One plate has to hold a sampler's carousel drive and its needle lift in line. Datum: carousel axis, x forward, y sideways.

- Pillars below: M5 at x -300 and 32, y ±60.
- Spindle housing from below: 51.96 mm register, four M5 on a 65 mm circle at 45°.
- Carousel motor, 56.4 mm square, hangs from a carrier lying on the plate, centred at x -91.4. Carrier nuts: M4, 38 × 80 mm apart. The belt needs 6 mm of adjustment along x.
- Lift motor below, x -299: 22 mm pilot, M3 on a 31 mm square.
- Lift column above: M4 at x -330.5 and -314.5, y ±36; 3 mm dowels at x -331, y ±20.
- Sensor bracket above: M4 at x ±6, y 74.
- 12 mm grommets at (-299, 29.5) and (-219, -55).

The needle presses on the carousel with up to 50 N at x -160, and the column takes the reaction. Stay within y ±110. 150 a year.

Lift and carousel share one plate so that the needle's force closes through it and their positions depend on one piece. It is 8 mm 6061 aluminium, 392 × 140 mm. The laser cuts the outline; the mill then cuts the pilots and dowel holes, which align the axes, and the slots and screw holes.

The weak place is at the lift motor, where pilot, grommet and pillar holes leave 95 mm of width. The moment there is 50 × 139 = 7,000 N mm, and 7,000 / 1,013 gives 7 MPa.

The carousel motor's window, 70 × 60 mm, is 13.6 mm longer than the motor, and four slots let it slide 6 mm to tension the belt. The housing sits in a 52 mm bore and the lift motor's pilot in 22.05 mm.

Only the sensor bracket needs more width, so a 36 mm wide ear reaches out to y 84 there.

The model, in CadQuery:

```python
"""Drive plate."""

import math
import cadquery as cq


def grid(xs, ys):
    return [(x, y) for x in xs for y in ys]


def square(pitch, x=0):
    return grid((x - pitch / 2, x + pitch / 2), (-pitch / 2, pitch / 2))


def polar(radius, angle):
    return radius * math.cos(math.radians(angle)), radius * math.sin(math.radians(angle))


def circle_of(radius, count, start=0):
    return [polar(radius, start + 360 * k / count) for k in range(count)]


def both(value):
    return -value, value


CLEAR = {3: 3.4, 4: 4.5, 5: 5.5, 6: 6.6}
tight = 0.02  # the dowel holes are this much over size, so that the column's dowels slide in
pillars = grid((-300, 32), both(60))
plate_t = 8
plate_x0, plate_x1, plate_w, plate_corner = -344, 48, 140, 6
ear_w, ear_y = 36, 84
plate_cable_hole = (-219, -55), 12  # beside the controller board that lies under the plate, so that no drip falls on it
housing_d = 52
housing_screws = circle_of(32.5, 4, 45)
belt_pitch = 3
belt_teeth = 120
pitch_line = 0.38
big_teeth = 90
small_teeth = 20
big_r, small_r = (teeth * belt_pitch / (2 * math.pi) - pitch_line for teeth in (big_teeth, small_teeth))
belt_span = belt_teeth * belt_pitch - (big_teeth + small_teeth) * belt_pitch / 2
rack_motor_x = -round((belt_span + math.sqrt(belt_span**2 - 8 * (big_r - small_r) ** 2)) / 4, 1)
nema17 = dict(side=42.3, pitch=31, hole=3, thread=4.5, pilot=22, boss=2, shaft=5)
motor_slide = 6
tension_screws = grid(both(19), both(40))
motor_window = 70, 60
bracket_y = 62
bracket_holes = grid((12,), both(6))
tower_front = -261
tower_depth = 80
tower_rear = tower_front - tower_depth
spine_w = 80
spine_depth = 25
spine_t = 8
seat_depth = 1
back_spacer_l = 6
spine_x = tower_rear + back_spacer_l
web_x = spine_x + spine_t
rib_y = spine_w / 2 - spine_t / 2
spine_feet = grid((4.5, spine_depth - 4.5), both(rib_y))  # from the spine's back, y
spine_dowels = grid((spine_t / 2,), both(20))
dowel_d = 3
rail_x = web_x - seat_depth
block_h = 13
carriage_l = 32
screw_x = rail_x + block_h + carriage_l / 2
clip_h = 2.5
lift_lead_y = spine_w / 2 - spine_t - clip_h
lift_cable_hole = (screw_x, lift_lead_y), 12  # passes the plugs of the lift's two optical sensors

plate_spine_feet = [(spine_x + x, y) for x, y in spine_feet]
plate_spine_dowels = [(spine_x + x, y) for x, y in spine_dowels]
plate_slots = [(rack_motor_x + x, y) for x, y in tension_screws]
plate_bracket_taps = [(y, bracket_y + x) for x, y in bracket_holes]
lift_motor_screws = square(nema17["pitch"], screw_x)
pilot_play = 0.05

ear = cq.Workplane("XY").box(ear_w, ear_y, plate_t, centered=(True, False, False))
window = (
    cq.Workplane("XY")
    .box(*motor_window, plate_t, centered=(True, True, False))
    .edges("|Z")
    .fillet(3)
    .translate((rack_motor_x, 0, 0))
)

plate = (
    cq.Workplane("XY")
    .box(plate_x1 - plate_x0, plate_w, plate_t, centered=(False, True, False))
    .translate((plate_x0, 0, 0))
    .union(ear)
    .edges("|Z")
    .fillet(plate_corner)
    .cut(window)
)

for points, d in (
    ([plate_cable_hole[0]], plate_cable_hole[1]),
    ([lift_cable_hole[0]], lift_cable_hole[1]),
    ([(0, 0)], housing_d),
    ([(screw_x, 0)], nema17["pilot"] + pilot_play),
    (pillars + housing_screws, CLEAR[5]),
    (plate_spine_feet, CLEAR[4]),
    (lift_motor_screws, CLEAR[3]),
    (plate_spine_dowels, dowel_d + tight),
    (plate_bracket_taps, 4),
):
    plate = plate.faces(">Z").workplane(origin=(0, 0, plate_t)).pushPoints(points).hole(d)

# sets the belt's tension
plate = (
    plate.faces(">Z")
    .workplane(origin=(0, 0, plate_t))
    .pushPoints(plate_slots)
    .slot2D(motor_slide + CLEAR[4], CLEAR[4])
    .cutThruAll()
)

result = plate
```
